- Lower housing half of an air-driven welding clamp; 6,000 a year; spatter.
- Datum: shaft axis at the seam. x along the rod, y rearward, d depth.
- Upper half: M8 at (-100, -9.5), (-27, -14), (-5.5, 57.5); 6 mm dowels at (40, 55), (-117, -11).
- Shaft bush 28 × 10 from d 10.6; washer 32 × 1 above it. Crank sweeps radius 38.3 to d 9.5.
- Roller 26, d 6.1 to 18.7, runs on y 30 from x -48 to 28.5. Hard strips: faces y 43 (5.5 thick, takes 14.3 kN) and 16.9 (4.5 thick).
- At x 44: pins 5 (y 30), 3 (y 39.5). Button 8 on y 30.
- Cylinder, x -126: pilot 27; M6 at y -3.5, 63.5, d 16.
- Rear sensor slot: x -122 to -36.5, d 6.3; M4 at x -95.8, d 15.5.
- Fixture side: M10 (-55, 60), (-100, 10); 10 H7 (-55, 10), (-100, 60); key slot 12 × 3.5 from x -71.5.
- Seats y -13, 80: M8 x -47.5, -79.5; 8 H7 x -63.5; d 15.

The shell has to locate a whole mechanism from one face and carry 14.3 kN into its wall. Milling it from a block would turn about half the metal into chips on each of 6,000 pieces, so it is gravity die cast in A356 and heat treated to T6 for the strip seats.

All cast rooms open toward the seam with 2° draft and 1.5 mm floor radii, so a plain core forms them. The roller groove, milled to 18.8 mm, leaves 3 mm under the outer face's scale ticks. On the broad side only the raised mounting pad, the shaft boss and the ticks are milled.

The roller groove, strip seats, pin holes and dowel holes are cut from the seam side, which keeps their positions together. Beyond the roller's path the strip seats close round both flanks, so the strips are gripped there and open where the roller runs. The M8 threads for the upper half are 17 mm deep, about two diameters, because aluminium threads are weak.

CAD program (CadQuery, mm):

```python
"""Lower shell."""

import math
import cadquery as cq

ROD_Y = 30  # the rod's line beside the shaft
CRANK = 28
OVER_CENTRE = 0.5  # travel past dead centre, which locks the arm
OPENING = 135
PIN_X = CRANK + OVER_CENTRE
TAPS = {2: (0.4, 1.6), 3: (0.5, 2.5), 4: (0.7, 3.3), 5: (0.8, 4.2), 6: (1, 5), 8: (1.25, 6.8), 10: (1.5, 8.5)}  # pitch, tap drill
MOUTH = 0.4  # lead-in of tapped and reamed holes
REAM_STOCK, REAM_ROOM = 0.2, 0.6
POINT = math.tan(math.radians(20)) / 2  # height of a 140 degree point, per diameter
HALF, PAD_Z = 22.5, 24
HEAD_TOP, HEAD_FOOT = 51.5, -126
NOSE_Y, BACK_Y, EAR_X, EAR_Y = -24, 66, -26, 86
FOOT_FRONT, FOOT_REAR = -20, 84.5
SEAT_FRONT, SEAT_REAR = -13, 80  # European 50 mm clamp pattern: seats 93 apart and 55 long
SEAT_TOP, SEAT_FOOT = -36.5, -91.5
PAD_TOP, PAD_FOOT = -46, -110.5
KEY_TOP, KEY_W, KEY_DEPTH = -71.5, 12, 3.5  # key slot 12 H7
FIXING_DEPTH = 12
SIDE_ROWS, SIDE_COLUMNS = (-55, -100), (10, 60)  # M10 and 10 H7 on 50 x 45
SIDE_THREADS = list(zip(SIDE_ROWS, SIDE_COLUMNS[::-1]))
SIDE_DOWELS = list(zip(SIDE_ROWS, SIDE_COLUMNS))
SEAT_THREADS, SEAT_DOWEL, SEAT_Z = (-47.5, -79.5), -63.5, 15  # M8 on 30 x 32, 8 H7 between
SHELL_SCREWS = [(-100, -9.5, 16), (-27, -14, 14.5), (-5.5, 57.5, 14.5)]  # x, y, height of the head's seat
SHELL_THREAD = 17
SCALE_R, SCALE_ARC, SCALE_DEPTH = (20, 38), (32, 188), 0.4
TICK_R, TICK_ZERO, TICK_STEP, TICK_W, TICK_DEPTH = (23, 27.5), 45, 15, 1, 0.3
BADGE_AT, BADGE = (-117.5, 33), (5.5, 15.5)
BOSS_D, BOSS_Z = 37, 23.7
SHELL_DRAFT, FACE_STOCK, SIDE_STOCK, EDGE_R, FLOOR_R = 2, 1, 2, 1.2, 1.5
SHELL_DOWELS, DOWEL_D, DOWEL_L = [(40, 55), (-117, -11)], 6, 16
DOWEL_DEPTH = DOWEL_L / 2 + 0.5
FOOT_WALL, SLOT_FOOT, END_WALL = -123.3, -122, 47.5  # inside of the foot, end of the sensor slot, inside of the wall at the button
ROOMS = [  # height of the floor, corners (x, y, radius)
    (6.5, [(FOOT_WALL, 1, 3), (-89, 1, 3), (-89, -6, 3), (-39, -6, 4), (-31, 4, 4), (-31, 74, 4), (FOOT_WALL, 74, 3)]),
    (11, [(-74, 18, 3), (-40, 18, 5), (-40, -3, 4), (-19, -3, 5), (-19, -18.5, 3), (41, -18.5, 10), (41, 35, 5), (35.5, 40.5, 2.5), (35.5, 47.5, 3),
          (-16, 47.5, 5), (-16, 59, 3), (-42, 59, 3), (-42, 51, 4), (-74, 51, 3)]),
    (17, [(-121.4, 19, 3), (-90, 19, 5), (-90, 8, 3), (-70.5, 8, 3), (-70.5, 22.5, 3), (-57, 22.5, 2.5), (-53, 20, 2.5), (39, 20, 5), (39, 40, 5), (-53, 40, 2.5),
          (-57, 37.5, 2.5), (-70.5, 37.5, 3), (-70.5, 61, 3), (-90, 61, 3), (-90, 51.5, 5), (-121.4, 51.5, 3)]),
    (18, [(-37, 0, 3), (-22, 0, 3), (-22, 14.5, 3), (-37, 14.5, 3)]),
    (8, [(5, 54.5, 3), (32, 54.5, 3), (32, 61.5, 3), (5, 61.5, 3)]),
]
THRUST_Z, THRUST_D, THRUST_RING, THRUST_RIM = 10.6, 37, 32, 0.5  # the washer lies in a recess, which centres it
BUSH_D, BUSH_L, DUST_BORE, DUST_Z, LIP_D = 28, 10, 27.5, 22.7, 25.4
GROOVE_X, GROOVE_Z, GROOVE_R, GROOVE_END = (-62.5, 42), 18.8, 4.5, 11  # the rollers' groove; the width of its flat ends
SLOT_Z = 6.3  # half the sensor slot
PILOT_D = 27
PILOT_BORE_L = 6.5
ROLLER_D = 26
TRACK_Y, RETURN_Y = ROD_Y + ROLLER_D / 2, ROD_Y - ROLLER_D / 2 - 0.1  # the hard strips' running faces
TRACK_T = 5.5
TRACK_X = -63
RETURN_T = 4.5
RETURN_X = 10.5
SEAT_R, SEAT_LIPS = 2.1, (-57, 36.5)  # beyond these the seat grips both flanks
STOP_D = 5
STOP_Z = 18.2
STOP_HOLE = 4.98  # reamed under size, a P7 press fit for the m6 pin of ISO 8734; nothing else holds the pin
STOP_X = PIN_X + (ROLLER_D + STOP_D) / 2
BUTTON_BORE = 8
BUTTON_ROOM = (12.4, 5)
LEVER_AT, LEVER_T, LEVER_PIN, LEVER_PIN_L, LEVER_ROOM_X, POCKET_CORNER = (44, 39.5), 3, 3, 12, 39.3, 1.6
LEVER_ROOM_Z = LEVER_T / 2 + 0.2
TIE_Y = 33.5
TIE_Z = 16
TIE_THREAD = 14
GUARD_SCREW_X, GUARD_SCREW_Z, GUARD_THREAD = -95.8, 15.5, 12


def outline(corners, z=0, inset=0):
    """A closed wire through corners (x, y) or (x, y, radius); inset moves its rounded corners and sides inwards."""
    points = [c[:2] for c in corners]
    area = sum(a[0] * b[1] - a[1] * b[0] for a, b in zip(points, points[1:] + points[:1]))
    if area < 0:
        corners = corners[::-1]
    up = cq.Vector(0, 0, 1)
    path = []
    for before, (x, y, *radius), after in zip(corners[-1:] + corners[:-1], corners, corners[1:] + corners[:1]):
        corner = cq.Vector(x, y)
        if not any(radius):
            path.append([(x, y)])
            continue
        # inward normals of the two sides; the bend is negative at an inside corner
        a = up.cross(corner - cq.Vector(*before[:2])).normalized()
        b = up.cross(cq.Vector(*after[:2]) - corner).normalized()
        bend = math.copysign(radius[0], a.cross(b).z)
        centre = corner + (a + b) * (bend / (1 + a.dot(b)))
        path.append([(centre - n * (bend - inset)).toTuple()[:2] for n in (a, (a + b).normalized(), b)])
    wire = cq.Workplane("XY", origin=(0, 0, z)).moveTo(*path[-1][-1])
    for start, *arc in path:
        wire = wire.lineTo(*start)
        if arc:
            wire = wire.threePointArc(*arc)
    return wire.close()


def box_corners(xs, ys, radius=0):
    return [(xs[0], ys[0], radius), (xs[1], ys[0], radius), (xs[1], ys[1], radius), (xs[0], ys[1], radius)]


def turned(*profile):
    """A solid about Z through (diameter, z)."""
    return cq.Workplane("XZ").polyline([(d / 2, z) for d, z in profile]).close().revolve(360, (0, 0, 0), (0, 1, 0))


def drafted(corners, z, height, angle, radius=0):
    """An extrusion up from z that narrows by the draft angle; radius rounds its far edges."""
    inset = height * math.tan(math.radians(angle))
    wires = [outline(corners, z).val(), outline(corners, z + height, inset).val()]
    prism = cq.Workplane(obj=cq.Solid.makeLoft(wires, True))
    return prism.faces(">Z").edges().fillet(radius) if radius else prism


def drill_depth(pitch, depth):
    return round(depth + 1.6 * pitch, 1)


def blind(d, depth, drill, drilled):
    """A blind hole down from z = 0: lead-in, finished length, what is left of the drilling."""
    return turned((0, 1), (d + 2 * MOUTH, 1), (d + 2 * MOUTH, 0), (d, -MOUTH), (d, -depth), (drill, -depth), (drill, -drilled), (0, -drilled - POINT * drill))


def tapped(d, depth):
    pitch, drill = TAPS[d]
    return blind(d, depth, drill, drill_depth(pitch, depth))


def ream_drill(d):
    """The stock drill that goes before a reamer."""
    return round(d - REAM_STOCK, 1)


def reamed(d, depth):
    return blind(d, depth, ream_drill(d), depth + REAM_ROOM)


def facing(tool, at, way):
    """The tool with its origin at a point and its Z axis along way."""
    return cq.Workplane(obj=tool.val().moved(cq.Plane(origin=at, normal=way).location))


def polar(radius, degrees):
    return radius * math.cos(math.radians(degrees)), radius * math.sin(math.radians(degrees))


def shell_corners():
    s = SIDE_STOCK
    return [(HEAD_FOOT - s, FOOT_FRONT, 2.7), (SEAT_FOOT + s, FOOT_FRONT, 2.7), (SEAT_FOOT + s, SEAT_FRONT - s, 2), (SEAT_TOP - s, SEAT_FRONT - s, 2),
            (SEAT_TOP - s, NOSE_Y, 2.7), (HEAD_TOP, NOSE_Y, 16), (HEAD_TOP, BACK_Y, 18), (EAR_X, BACK_Y, 13), (EAR_X, EAR_Y, 5), (SEAT_TOP - s, EAR_Y, 2.7),
            (SEAT_TOP - s, SEAT_REAR + s, 1.2), (SEAT_FOOT + s, SEAT_REAR + s, 1.2), (SEAT_FOOT + s, FOOT_REAR + s, 2.7), (HEAD_FOOT - s, FOOT_REAR + s, 2.7)]


def shell_casting():
    """The upper shell as cast, with its stock; the lower one is its mirror image."""
    joint = -FACE_STOCK
    pad_top, thrust_top = PAD_Z + FACE_STOCK, THRUST_Z - THRUST_RIM - FACE_STOCK
    pad = drafted(shell_corners(), joint, pad_top + FACE_STOCK, SHELL_DRAFT).intersect(
        cq.Workplane("XZ")
        .polyline([(PAD_FOOT - 2.5, PAD_Z - 5), (PAD_TOP + 2.5, PAD_Z - 5), (PAD_TOP - 1, PAD_Z + 2), (PAD_FOOT + 1, PAD_Z + 2)])
        .close()
        .extrude(100, both=True)
    )
    (inner, outer), (first, last) = SCALE_R, SCALE_ARC
    middle = (first + last) / 2
    scale_field = (
        cq.Workplane("XY", origin=(0, 0, HALF - SCALE_DEPTH))
        .moveTo(*polar(inner, first))
        .lineTo(*polar(outer, first))
        .threePointArc(polar(outer, middle), polar(outer, last))
        .lineTo(*polar(inner, last))
        .threePointArc(polar(inner, middle), polar(inner, first))
        .close()
        .extrude(1)
        .edges("|Z")
        .fillet(3)
    )
    badge = cq.Workplane("XY", origin=(*BADGE_AT, HALF - SCALE_DEPTH)).ellipse(*BADGE).extrude(1)
    shell = (
        drafted(shell_corners(), joint, HALF + FACE_STOCK, SHELL_DRAFT, EDGE_R)
        .union(pad)
        .union(turned((0, HALF - 1), (BOSS_D + 1, HALF - 1), (BOSS_D, BOSS_Z + FACE_STOCK), (0, BOSS_Z + FACE_STOCK)))
        .cut(scale_field)
        .cut(badge)
    )
    for floor, corners in ROOMS:
        shell = shell.cut(drafted(corners, joint, floor + FACE_STOCK, SHELL_DRAFT, FLOOR_R))
    shell = shell.union(turned((0, thrust_top), (THRUST_D - 1, thrust_top), (THRUST_D, THRUST_Z + 1), (0, THRUST_Z + 1)))
    return shell.cut(turned((0, 0), (BUSH_D - 1, 0), (LIP_D - 2, PAD_Z + 1), (0, PAD_Z + 1)))  # cored for the bush


def groove_corners():
    """Its corners are cut off at 45 degrees, which leaves the lips that grip the strips."""
    (back, front), low, high = GROOVE_X, RETURN_Y, TRACK_Y + TRACK_T - 0.2
    near, far = ROD_Y - GROOVE_END / 2, ROD_Y + GROOVE_END / 2
    corners = [(front + low - near, low), (front, near), (front, far), (front + far - high, high), (back + high - far, high), (back, far), (back, near), (back + near - low, low)]
    return [(x, y, GROOVE_R) for x, y in corners]


def track_seat_corners():
    (first, last), start, back, inside = SEAT_LIPS, TRACK_X - SEAT_R - 0.1, TRACK_Y + TRACK_T, TRACK_Y - 5
    return [(END_WALL, back, SEAT_R), (start, back, SEAT_R), (start, TRACK_Y, SEAT_R), (first, TRACK_Y, 0), (first, inside, SEAT_R), (last, inside, SEAT_R), (last, TRACK_Y, 0), (END_WALL, TRACK_Y, SEAT_R)]


def return_seat_corners():
    last, start, back, inside = SEAT_LIPS[1], RETURN_X - 0.1, RETURN_Y - RETURN_T, RETURN_Y + 5
    return [(start, back, SEAT_R), (END_WALL, back, SEAT_R), (END_WALL, RETURN_Y, SEAT_R), (last, RETURN_Y, 0), (last, inside, SEAT_R), (start, inside, SEAT_R)]


def release_pockets():
    """For the lever and for the button's foot: corners, depth."""
    xs, (wide, deep) = (LEVER_ROOM_X, END_WALL), BUTTON_ROOM
    return [(box_corners(xs, (RETURN_Y - RETURN_T / 2, TRACK_Y + TRACK_T / 2), POCKET_CORNER), LEVER_ROOM_Z), (box_corners(xs, (ROD_Y - wide / 2, ROD_Y + wide / 2), POCKET_CORNER), deep)]


def pin_holes():
    """For the stop pin and the lever's pin, in the floors of those pockets: place, diameter, floor, depth from the seam."""
    return [((STOP_X, ROD_Y), STOP_HOLE, BUTTON_ROOM[1], STOP_Z), (LEVER_AT, LEVER_PIN, LEVER_ROOM_Z, LEVER_PIN_L / 2 + 0.3)]


def sensor_slot_corners():
    return box_corners((SLOT_FOOT, SEAT_TOP), (64, 95), 4.5)


def shell_machined():
    """What both shells share."""
    shell = shell_casting()
    # joint face, pad, foot, seats and key slot
    shell = shell.intersect(outline(box_corners((HEAD_FOOT, 60), (-30, FOOT_REAR + 5))).extrude(PAD_Z))
    for xs, ys in (((SEAT_FOOT, SEAT_TOP), (-30, SEAT_FRONT)), ((SEAT_FOOT, SEAT_TOP), (SEAT_REAR, 90)), ((-130, SEAT_FOOT + 1), (FOOT_REAR, 90))):
        shell = shell.cut(outline(box_corners(xs, ys)).extrude(30, both=True))
    shell = shell.cut(outline(box_corners((KEY_TOP - KEY_W, KEY_TOP), (-30, 90)), PAD_Z - KEY_DEPTH).extrude(5))
    # thrust washer's recess, bush seat, dust ring's room, lip and outer boss
    rim = THRUST_Z - THRUST_RIM
    shell = shell.cut(
        turned((0, 0), (THRUST_D - 0.4, 0), (THRUST_D - 0.4, rim), (THRUST_RING + 0.2, rim), (THRUST_RING + 0.2, THRUST_Z), (BUSH_D + 2 * MOUTH, THRUST_Z), (BUSH_D, THRUST_Z + MOUTH),
               (BUSH_D, THRUST_Z + BUSH_L), (DUST_BORE, THRUST_Z + BUSH_L), (DUST_BORE, DUST_Z), (LIP_D, DUST_Z), (LIP_D, BOSS_Z), (BOSS_D + 3, BOSS_Z), (BOSS_D + 3, 26), (0, 26))
    )
    # roller groove, seats of the strips, pockets and pin holes of the release, sensor slot
    for corners in (groove_corners(), track_seat_corners(), return_seat_corners()):
        shell = shell.cut(outline(corners).extrude(GROOVE_Z))
    for corners, depth in release_pockets():
        shell = shell.cut(outline(corners).extrude(depth))
    for place, d, floor, depth in pin_holes():
        shell = shell.cut(facing(reamed(d, depth - floor), (*place, floor), (0, 0, -1)))
    shell = shell.cut(outline(sensor_slot_corners()).extrude(SLOT_Z))
    # half bores for the button and the front cap's pilot
    button = turned((0, 0), (BUTTON_BORE, 0), (BUTTON_BORE, 10), (0, 10))
    shell = shell.cut(facing(button, (END_WALL - 1, ROD_Y, 0), (1, 0, 0)))
    pilot = turned((0, 0), (PILOT_D + 2 * MOUTH, 0), (PILOT_D, MOUTH), (PILOT_D, PILOT_BORE_L), (0, PILOT_BORE_L))
    shell = shell.cut(facing(pilot, (HEAD_FOOT, ROD_Y, 0), (1, 0, 0)))
    for x, y in SHELL_DOWELS:
        shell = shell.cut(facing(reamed(DOWEL_D, DOWEL_DEPTH), (x, y, 0), (0, 0, -1)))
    # fixing holes of the side, the two seats and the foot
    for x, y in SIDE_THREADS:
        shell = shell.cut(tapped(10, FIXING_DEPTH).translate((x, y, PAD_Z)))
    for x, y in SIDE_DOWELS:
        shell = shell.cut(reamed(10, FIXING_DEPTH).translate((x, y, PAD_Z)))
    for y, way in ((SEAT_FRONT, -1), (SEAT_REAR, 1)):
        for x in SEAT_THREADS:
            shell = shell.cut(facing(tapped(8, FIXING_DEPTH), (x, y, SEAT_Z), (0, way, 0)))
        shell = shell.cut(facing(reamed(8, FIXING_DEPTH), (SEAT_DOWEL, y, SEAT_Z), (0, way, 0)))
    shell = shell.cut(facing(tapped(4, GUARD_THREAD), (GUARD_SCREW_X, FOOT_REAR, GUARD_SCREW_Z), (0, 1, 0)))
    for y in (TIE_Y, -TIE_Y):
        shell = shell.cut(facing(tapped(6, TIE_THREAD), (HEAD_FOOT, ROD_Y + y, TIE_Z), (-1, 0, 0)))
    # ticks of the angle scale
    ticks = (
        cq.Workplane("XY", origin=(0, 0, HALF - SCALE_DEPTH - TICK_DEPTH))
        .polarArray(sum(TICK_R) / 2, TICK_ZERO, OPENING, OPENING // TICK_STEP + 1)
        .slot2D(TICK_R[1] - TICK_R[0] + TICK_W, TICK_W)
        .extrude(1)
    )
    return shell.cut(ticks)


shell = shell_machined().mirror("XY")
for x, y, _ in SHELL_SCREWS:
    shell = shell.cut(tapped(8, SHELL_THREAD).translate((x, y, 0)))

result = shell
```
